Two of these arms join a crawler's idler to its recoil spring and pass on up to 18 kN between them. From the idler's axis, with x astern and z up: the idler's fixed shaft, 30 mm across but tapered over the last 2 mm before the arm's outer face, comes in from the front; a 10 mm pin, fixed in a sliding key beside the arm, stands at (46, 0) and must enter freely; a cross plate meets the arm's rear end at x 145, between z 9 and 45; and the spring pushes along z 15. Between the idler's hub and the key there are 10 mm for the arm's thickness. A roller 150 mm across turns at (242, -64), and the arm may move 45 mm toward it. Mud and water get in; the yearly number is 240.

Each arm takes 9 kN, nearly straight along itself, so flat plate will do: S235, 8 mm thick, which leaves 2 mm to the hub. The outline is laser-cut.

The front is an open fork, 30.1 mm wide, so the idler drops out without taking the yoke apart. Its bottom bears the shaft over 6 of the plate's 8 mm, as the shaft's end is tapered, at 9000 / (6 × 30) = 50 MPa, and is milled to fit it. A 45 degree mouth, 38 mm wide, leads the shaft in.

The arm is 60 mm high at the fork and narrows to 36 at the cross plate. There the spring's line passes 12 mm below its middle, which gives about 95 MPa in all. The lower edge rises toward the rear, and keeps over 14 mm from the roller with the arm right back.

The pin's hole is 10.2 mm. A second hole, of 8 mm, holds the arm for milling and welding.

The model, in build123d:

```python
"""Yoke arm. Flat on XY about the idler's axis, forked toward the front; it rises to the spring, clear of the first roller."""

from build123d import *

AXLE_Z = 177
BALL_BORE = 30
KEY_BACK = 62
KEY_PIN_AT = 46
PIN_HOLE = 10.2
ARM_T = 8
ARM_H = 60
ARM_L = 145
YOKE_LOW = 186
YOKE_TOP = 222
FORK_W, FORK_MOUTH = BALL_BORE + 0.1, 38
JIG_HOLE, JIG_HOLE_AT = 8, (115, 18)  # holds a yoke arm for milling and welding


def outline(points, plane=Plane.XZ):
    """A sketch through corners (u, v), or (u, v, radius) where they are rounded."""
    corners = [p[:2] for p in points]
    if sum(a[0] * b[1] - a[1] * b[0] for a, b in zip(corners, corners[1:] + corners[:1])) < 0:
        corners.reverse()
    with BuildSketch(plane) as sketch:
        Polygon(*corners, align=None)
        for u, v, radius in (p for p in points if len(p) == 3):
            fillet(sketch.vertices().sort_by_distance((u, v, 0))[0], radius)
    return sketch.sketch


fork = FORK_W
pin = PIN_HOLE

half = ARM_H / 2
with BuildPart() as arm:
    extrude(outline([(-half, -half, 6), (KEY_BACK, -half), (ARM_L, YOKE_LOW - AXLE_Z), (ARM_L, YOKE_TOP - AXLE_Z), (KEY_BACK, half), (-half, half, 6),
                     (-half, FORK_MOUTH / 2), (FORK_MOUTH / 2 - half, 0), (-half, -FORK_MOUTH / 2)], Plane.XY), ARM_T)
    with BuildSketch():
        with Locations((-half, 0)):
            SlotCenterToCenter(2 * half, fork)
    extrude(amount=ARM_T, mode=Mode.SUBTRACT)
    with Locations((KEY_PIN_AT, 0)):
        Hole(pin / 2)
    with Locations(JIG_HOLE_AT):
        Hole(JIG_HOLE / 2)

result = arm.part
```
